At each side of a fixture's lid, a piece must carry the end of the handle and give a safety latch something to hold. It is fixed to the outer face of the lid's side by two M6 screws, one at the origin and one 25 mm behind it. The handle's end screw, also M6, lies 95 mm ahead and 42 mm down. The latch's 8 mm bolt lies 67 mm ahead and 60 mm down; its housing begins 11.5 mm outside the lid's face and the bolt comes 9 mm inward. The lid does not shut evenly: the piece may stand from 1 mm low to 4 mm high when the bolt shoots. One latch may have to resist 323 N of lifting. Two go in each cell, made to order, up to 6,000 a year.

Three jobs in one plane suggest one flat plate. I cut it by laser from 10 mm aluminium 5052-H32, drill it, tumble the edges for hands, and anodise it black. The same plate serves left and right.

At 10 mm it leaves 1.5 mm to the latch's housing, and the bolt still enters 7.5 mm.

A 26 mm wide root spans the two lid screws. From it a 22 mm bar slants down to the handle, and a 21 mm tongue drops to the latch.

The eye follows from the lid's uneven seat: an 8 mm bolt with 5 mm of scatter needs 13 mm. Its centre is 61.5 mm down, 1.5 mm below the bolt, which centres the range of 1 low to 4 high. Beside the eye 4 mm of metal remains each way, so 323 N gives 323 / 80 = 4 MPa in pull. The 4 mm strip under the eye, taken as a beam 17 mm long, bends with 323 x 17 / 8 / 26.7 = 26 MPa.

The part in FreeCAD (millimetres):

```python
"""Handle arm. Its tongue takes the latch's bolt. The air cylinder that shuts the lid pulls at the left only, so the right tongue stands about 2.5 higher.
The origin here is the lid's hinge axis, 298 behind the front lid screw and level with it; -x points ahead and +y up."""

import FreeCAD as App
import Part
from FreeCAD import Vector

CLEAR = {2: 2.4, 2.5: 2.7, 3: 3.4, 4: 4.5, 5: 5.5, 6: 6.6, 8: 9}
PLATE_T = 10
LID_END = -298
LID_GRIP = (-393, -42)
ARM_W = 24
HANDLE_D = 22
ARM_SCREWS_Y = (LID_END, LID_END + 25, -115)
LATCH_BOLT = (-365, -60)
LATCH_EYE, LATCH_EYE_D = (LATCH_BOLT[0], LATCH_BOLT[1] - 1.5), 13  # the bolt enters with the tongue from 1 low to 4 high


def rods(points, d, start, end):
    return [Part.makeCylinder(d / 2, abs(end - start), Vector(x, y, min(start, end))) for x, y in points]


def side_bar(a, b, width):
    a, b = Vector(a[0], a[1], 0), Vector(b[0], b[1], 0)
    along = (b - a).normalize() * (width / 2)
    across = Vector(-along.y, along.x, 0)
    outline = Part.Wire([
        Part.Arc(a + across, a - along, a - across).toShape(),
        Part.LineSegment(a - across, b - across).toShape(),
        Part.Arc(b - across, b + along, b + across).toShape(),
        Part.LineSegment(b + across, a + across).toShape(),
    ])
    return Part.Face(outline).extrude(Vector(0, 0, PLATE_T))


ARM_HOLES = [(y, 0) for y in ARM_SCREWS_Y]
HANDLE_HOLES = [*ARM_HOLES[:2], LID_GRIP]

piece = side_bar(*ARM_HOLES[:2], ARM_W + 2)
piece = piece.fuse(side_bar(ARM_HOLES[0], LID_GRIP, HANDLE_D))
piece = piece.fuse(side_bar((LATCH_BOLT[0], LATCH_BOLT[1] / 2), LATCH_EYE, HANDLE_D - 1))
piece = piece.removeSplitter()
piece = piece.cut(rods(HANDLE_HOLES, CLEAR[6], 0, PLATE_T))
piece = piece.cut(rods([LATCH_EYE], LATCH_EYE_D, 0, PLATE_T))

result = piece.removeSplitter()
Part.show(result)
```
